Two inductive sensors for steel only, M12 × 1 and 46 mm long with a range of 4 mm, report the ends of a lift's 60 mm stroke. They look horizontally at the steel flange of the lifting nut, 62 mm across, whose middle stands 42 mm above the base plate when down and 102 mm when up. On the flange, 10 mm thick, stands an aluminium tube 64 mm across, which rides with it and is before the upper sensor until the lift is up. From the lift's axis, the screw bearing's housing takes up 34 mm toward the sensors and is 12 mm high; above that it is 28 mm in radius up to 29 mm. The base has two M4 threads 74 mm from the axis, 12 mm either side of the centre line. The only loads are vibration and the sensors' cables. 60 a year.

Two sensors must stand one above the other at fixed heights, so a simple angle does the job: S235 sheet, 3 mm, laser-cut, folded once and zinc plated.

The upright's outer face is 55 mm from the lift's axis and its inner face 52 mm, which leaves 18 mm to the bearing housing. The sensors are screwed through it at 42 and 102 mm above the base, level with the flange at both ends of the stroke. Their M12 × 1 threads are cut in the sheet, so each sensor can be turned in to its distance and then locked with a nut. Set 34 mm from the axis, it sees the flange at 3 mm, within its 4 mm range. The aluminium tube passes at only 2 mm, so the sensors must be the kind that answers to steel only, and none may be turned in by more than 1 mm beyond this setting.

The foot points away from the lift, where its two M4 screws can be reached from above. The bracket is 40 mm wide, which gives the lock nuts a full seat, and 118 mm high.

The part in CadQuery (millimetres):

```python
"""Switch bracket. The lift's axis is x = y = 0, with the sensors on its -y side; z = 0 is the floor, 77 below the top of the base plate."""

import cadquery as cq

SHEET_T = 3
LIFT_STROKE = 60
LIFT_BASE_Z = 62
LIFT_BASE_T = 15
NUT_Z = 124
CLEAR = {3: 3.4, 4: 4.5, 5: 5.5, 6: 6.6, 8: 9, 10: 11, 12: 13.5, 16: 17.5}

SWITCH_SCREWS = [(s * 12, -74) for s in (-1, 1)]
SWITCH_Y, SWITCH_Z = -52, (NUT_Z - 5, NUT_Z - 5 + LIFT_STROKE)
BEND_R = 6  # outside of the bend

foot = LIFT_BASE_Z + LIFT_BASE_T
top = SWITCH_Z[1] + 16

bracket = (
    cq.Workplane("YZ")
    .moveTo(-84, foot)
    .lineTo(SWITCH_Y - BEND_R, foot)
    .tangentArcPoint((SWITCH_Y, foot + BEND_R), relative=False)
    .lineTo(SWITCH_Y, top)
    .lineTo(SWITCH_Y - SHEET_T, top)
    .lineTo(SWITCH_Y - SHEET_T, foot + BEND_R)
    .tangentArcPoint((SWITCH_Y - BEND_R, foot + SHEET_T), relative=False)
    .lineTo(-84, foot + SHEET_T)
    .close()
    .extrude(20, both=True)
)

screw_holes = (
    cq.Workplane("XY")
    .workplane(offset=foot)
    .pushPoints(SWITCH_SCREWS)
    .circle(CLEAR[4] / 2)
    .extrude(SHEET_T)
)
switch_holes = (
    cq.Workplane("XZ")
    .workplane(offset=-SWITCH_Y)
    .pushPoints([(0, z) for z in SWITCH_Z])
    .circle(12 / 2)
    .extrude(SHEET_T)
)

result = bracket.cut(screw_holes).cut(switch_holes)
```
